We need the rear wiping blade of a floor-washing unit on a street sweeper. It drags over asphalt and paving and holds back dirty water, so that suction ahead of it can pick the water up. One per machine, 60 a year, plus spares.

It lies against the outside of a curved beam: radius 574 mm, 66.4° to each side of the middle, 20 mm high. The beam has M5 threads at 16°, 38° and 61° each side, 10 mm below its top. A metal strip 20 mm high clamps the blade from outside, flush with the beam's top, and there are 4 mm between beam and strip.

In work the beam's top runs 71 to 81 mm above the road, depending on how far the brushes bend. The blade must touch throughout. Grit and standing water are normal.

A blade on rough paving dies of abrasion and tearing, which is where natural rubber is good. It ages faster in sun and ozone than EPDM, but this is a wear part that six screws release.

It is cut flat by laser from 4 mm sheet and takes its curve from the beam, so it needs no mould. Laid out, it is about 1,335 mm long.

The height is 86 mm. With the beam at its highest the blade gives 5 mm; at its lowest it gives 15 mm. Below the clamp 66 mm hang free, enough to bow by that much and trail.

A blade 81 mm high is too short to touch throughout: with the beam at its highest the edge just meets the road without press, and the first millimetre of wear lets water out under it.

The lower edge is plain, without notches, because this blade has to hold the water. The six holes are 5.5 mm and lie symmetrically about the middle. When one corner of the edge is worn, the blade can be turned front to back and wipe with the other.

The model, in CadQuery:

```python
"""Outer blade, curved as it is fitted. x: to the machine's left, y: to the rear, z: up from the road.

It is drawn with the washing unit raised: the beam's top is at z = 136, the blade's lower edge at z = 50. The arc's axis stands at x = 0, y = 944.
"""

import math
import cadquery as cq

PARKED = 55
BLADE_PRESS = 5  # what the blade gives with the beam at its highest in work
CONSOLE_DECK_Z = 136
SQUEEGEE_R, SQUEEGEE_Y, SQUEEGEE_HALF, BLADE_T, BAND_T, BAND_HIGH = 580, 944, 531.5, 4, 2, 20
SQUEEGEE_SWEEP = math.degrees(math.asin(SQUEEGEE_HALF / SQUEEGEE_R))
SQUEEGEE_SCREWS = (-61, -38, -16, 16, 38, 61)
CLEAR = {3: 3.4, 4: 4.5, 5: 5.5, 6: 6.6, 8: 9, 10: 11, 12: 13.5, 16: 16.5, 20: 21}
UP = (0, 0, 1)


def polar(radius, angle, centre=(0, 0)):
    return centre[0] + radius * math.cos(math.radians(angle)), centre[1] + radius * math.sin(math.radians(angle))


def on_squeegee(angle, radius):
    """Plan place on the squeegee's arc, so many degrees to the left of its middle."""
    return polar(radius, 90 - angle, (0, SQUEEGEE_Y))


SQUEEGEE_SCREW_Z = CONSOLE_DECK_Z - BAND_HIGH / 2
OUTER_BAND_R = SQUEEGEE_R - BAND_T

radius = OUTER_BAND_R - BLADE_T
thickness = BLADE_T
high = CONSOLE_DECK_Z - PARKED + BLADE_PRESS

result = (
    cq.Workplane("XY", origin=(0, 0, CONSOLE_DECK_Z - high))
    .moveTo(*on_squeegee(SQUEEGEE_SWEEP, radius))
    .lineTo(*on_squeegee(SQUEEGEE_SWEEP, radius + thickness))
    .threePointArc(on_squeegee(0, radius + thickness), on_squeegee(-SQUEEGEE_SWEEP, radius + thickness))
    .lineTo(*on_squeegee(-SQUEEGEE_SWEEP, radius))
    .threePointArc(on_squeegee(0, radius), on_squeegee(SQUEEGEE_SWEEP, radius))
    .close()
    .extrude(high)
)

for angle in SQUEEGEE_SCREWS:
    place = cq.Plane(
        origin=(*on_squeegee(angle, radius + thickness + 1), SQUEEGEE_SCREW_Z),
        xDir=UP,
        normal=(*polar(1, 90 - angle), 0),
    )
    result = result.cut(cq.Workplane(place).circle(CLEAR[5] / 2).extrude(-(thickness + 2)))
```
